- Keeps the camera's glass on the front of a watertight housing.
- Datum: the housing's flat front face and the optical axis.
- Glass: a disc 30 mm across and 2 mm thick, lying on the face over an O-ring that pushes it outward.
- Housing plate: polycarbonate, 39 x 36.4 mm with 5 mm corners. Screw holes for 2.2 mm thread-forming screws at ±16 mm across and ±12.5 mm up, 6 mm deep; the screws are 9.5 mm long.
- The vehicle's nose piece begins 3.5 mm ahead of the datum and has an opening 26.8 mm across. In front of this part, only a rim 1.7 mm wide round the opening reaches back that far; outside it the nose is hollow, with at least 2.5 mm free ahead of that plane at the screws. The nose's skin, about 18 mm above and below the axis, and its lamp sockets, over 20 mm to either side, reach further back.
- View: at least 24 mm clear.
- Water at up to 0.15 MPa presses the glass toward the housing. Fresh and salt water, knocks.
- 20,000 a year.

Depth works in this part's favour, because the water holds the glass down. The retainer only has to resist the O-ring and the odd knock, so a moulded frame will do. It is polycarbonate, the same as the plate, and the two move together as the temperature changes.

The nose fixes the thickness at 3.5 mm. Two of those form a pocket, 30.2 mm across, that centres the disc. The other 1.5 mm is a lip that covers the glass's outer 1.7 mm and leaves 26.6 mm clear. The pocket is exactly as deep as the glass is thick, so the frame lands on the housing as the lip lands on the glass, and the screws cannot bend the disc far.

The outline is 39 x 34.4 mm, inside the housing's plate. Through the frame, each screw has 6 mm left, the full depth of its hole. Its point takes about 1.8 mm of that, so some 4.2 mm of full thread holds, 1.9 times the screw's diameter. The heads stand 1.8 mm ahead of the frame, in the hollow round the nose's rim.

CAD program (CadQuery, mm):

```python
"""Window retainer. y points aft along the optical axis and z up; the housing's front face is at y = 12.4 (FACE_Y)."""

import cadquery as cq

CAMERA_R, GLASS_Y, GLASS_R, GLASS_T = 13.4, 10.4, 15, 2
FACE_Y = GLASS_Y + GLASS_T
FRONT_PLATE = (39, 36.4, 5)
RETAINER_SCREWS = [(sx * 16, sz * 12.5) for sx in (1, -1) for sz in (1, -1)]
CLEAR_22 = 1.2

front = GLASS_Y - 1.5
outline = cq.Sketch().rect(FRONT_PLATE[0], FRONT_PLATE[1] - 2).vertices().fillet(FRONT_PLATE[2])
opening = (
    cq.Workplane("XY")
    .polyline([
        (0, front),
        (CAMERA_R, front),
        (CAMERA_R - 0.1, GLASS_Y),
        (GLASS_R + 0.1, GLASS_Y),
        (GLASS_R + 0.15, FACE_Y),
        (0, FACE_Y),
    ])
    .close()
    .revolve(360, (0, 0), (0, 1))
)
retainer = (
    cq.Workplane("XZ", origin=(0, FACE_Y, 0))
    .placeSketch(outline)
    .extrude(FACE_Y - front, taper=1)
    .pushPoints(RETAINER_SCREWS)
    .circle(CLEAR_22)
    .cutThruAll()
    .cut(opening)
)

result = retainer
```
